Between a console's pedestal and its top goes a moulded panel, visible from the front and sides. Datum: the pedestal's axis, at the panel's underside.

Pedestal: a board with upright grain, 220 mm along the wall by 32, has a square tenon 69.4 x 19.8 standing 44 mm up on the axis. A rib in front has 10 x 40 dowels 50 and 90 mm forward, half in each piece.

Top: a half-moon lying at height 45, 606 wide, from 20 behind the axis to 228 forward, grain along the wall. It has 3.5 mm pilots, 29.8 deep, at 65 and 195 to each side, 55 forward, and at 90 to each side, 130 forward. They take 5 x 55 pan head screws with 15 mm washers. A rail behind the top fills the space to the wall, 42 behind the axis.

Loads are 300 N mid-top or 100 N at the edge. No metal may show from above. Humidity varies. 120 a year.

This panel joins a pedestal that hardly changes in height to a top that swells in depth. It is edge-glued oak, 45 mm thick, with its grain along the wall like the top's, so the two move together.

The outline follows the half-moon 31 mm further in and runs back to the wall under the rail. Its lower edge has a 27 mm quarter round above a 6 mm step. Both are open from below, so the router cuts them in passes with stock tools.

The tenon's mortise goes right through and has relieved corners for the square tenon. Counterbores of 16 mm, 20 deep, hide the heads and leave 25 mm of wood under the washers. The screws then bite 28.8 mm into the top. The four rear holes are round and fix its place. The two front ones are slots with 4 mm of travel across the grain.

CAD program (CadQuery, mm):

```python
"""Sub-top. Glued on the board's through tenon and the rib's dowels; the board's shoulders stay dry, so that it can swell."""

import math

import cadquery as cq

DEPTH = 270
END_GAP = 1  # beyond the dowels' ends
RAIL_T = 22
TOP_W = 606
TOP_D = DEPTH - RAIL_T
SIDE_R, CORNER_R, FRONT_R = 400, 170, 680
SUB_T, SUB_INSET = 45, 31  # the sub-top runs on under the rail to the wall
OVOLO_R, STEP_H, STEP_INSET, STEP_R = 27, 6, 65, 3
FOOT_T = 84
TENON_W = 70
TENON_T = 20
RELIEF_R, RELIEF_IN = 6, 4  # cutter reliefs at the mortise's corners
DOWEL_D = 10
DOWEL_L = 40
HEAD_DOWELS = [(0, -50), (0, -90)]  # between rib and sub-top
DOWEL_DEPTH = DOWEL_L / 2 + END_GAP
CLEAR_D = 5.5
FIXED_SCREWS = [(x, -55) for x in (-195, -65, 65, 195)]  # a driver clears board and rib
SLOT_SCREWS = [(-90, -130), (90, -130)]
CBORE_D, CBORE_DEPTH, SLOT_TRAVEL = 16, 20, 4
AXIS_Y = -FOOT_T / 2  # the pedestal's axis, from the wall
TOP_BACK = -RAIL_T - AXIS_Y  # the top's rear edge, from that axis


def half_moon(inset, back):
    """The top's outline, drawn in by inset and cut off straight at y = back."""
    front_y = TOP_BACK - TOP_D + FRONT_R  # centre of the front arc, on x = 0
    side_x = TOP_W / 2 - SIDE_R  # centre of the right side's arc, on y = TOP_BACK

    # centre of the right corner's arc, tangent inside the front and side arcs
    to_front, to_side = FRONT_R - CORNER_R, SIDE_R - CORNER_R
    dx, dy = side_x, TOP_BACK - front_y
    d = math.hypot(dx, dy)
    along = (to_front**2 - to_side**2 + d**2) / (2 * d)
    across = math.sqrt(to_front**2 - along**2)
    corner_x = (along * dx - across * dy) / d
    corner_y = front_y + (along * dy + across * dx) / d

    # where the corner's arc meets the side and the front
    k = (SIDE_R - inset) / to_side
    sx, sy = side_x + k * (corner_x - side_x), TOP_BACK + k * (corner_y - TOP_BACK)
    k = (FRONT_R - inset) / to_front
    fx, fy = k * corner_x, front_y + k * (corner_y - front_y)

    back_x = side_x + math.sqrt((SIDE_R - inset) ** 2 - (back - TOP_BACK) ** 2)
    return (
        cq.Workplane("XY")
        .moveTo(back_x, back)
        .threePointArc((TOP_W / 2 - inset, TOP_BACK), (sx, sy))
        .tangentArcPoint((fx, fy), relative=False)
        .threePointArc((0, TOP_BACK - TOP_D + inset), (-fx, fy))
        .tangentArcPoint((-sx, sy), relative=False)
        .threePointArc((inset - TOP_W / 2, TOP_BACK), (-back_x, back))
        .close()
    )


def board_mortise():
    """Mortise for the board's square tenon, with relieved corners."""
    return (
        cq.Sketch()
        .rect(TENON_W, TENON_T)
        .rarray(TENON_W - 2 * RELIEF_IN, TENON_T - 2 * RELIEF_IN, 2, 2)
        .circle(RELIEF_R)
        .reset()
        .clean()
    )


def screw_holes(width, depth):
    """Round holes that fix the top, and slots that let it swell across its grain."""
    return (
        cq.Workplane("XY")
        .pushPoints(FIXED_SCREWS)
        .circle(width / 2)
        .extrude(depth)
        .pushPoints(SLOT_SCREWS)
        .slot2D(SLOT_TRAVEL + width, width, 90)
        .extrude(depth)
    )


sub = (
    half_moon(SUB_INSET, -AXIS_Y)
    .extrude(SUB_T - STEP_H)
    .translate((0, 0, STEP_H))
    .faces("<Z")
    .edges("%CIRCLE")
    .fillet(OVOLO_R)
)
sub = (
    sub.union(half_moon(STEP_INSET, -AXIS_Y).extrude(STEP_H))
    .faces("<Z")
    .edges("%CIRCLE")
    .fillet(STEP_R)
)
sub = (
    sub.cut(cq.Workplane("XY").placeSketch(board_mortise()).extrude(SUB_T))
    .cut(cq.Workplane("XY").pushPoints(HEAD_DOWELS).circle(DOWEL_D / 2).extrude(DOWEL_DEPTH))
    .cut(screw_holes(CBORE_D, CBORE_DEPTH))
    .cut(screw_holes(CLEAR_D, SUB_T))
)

result = sub
```
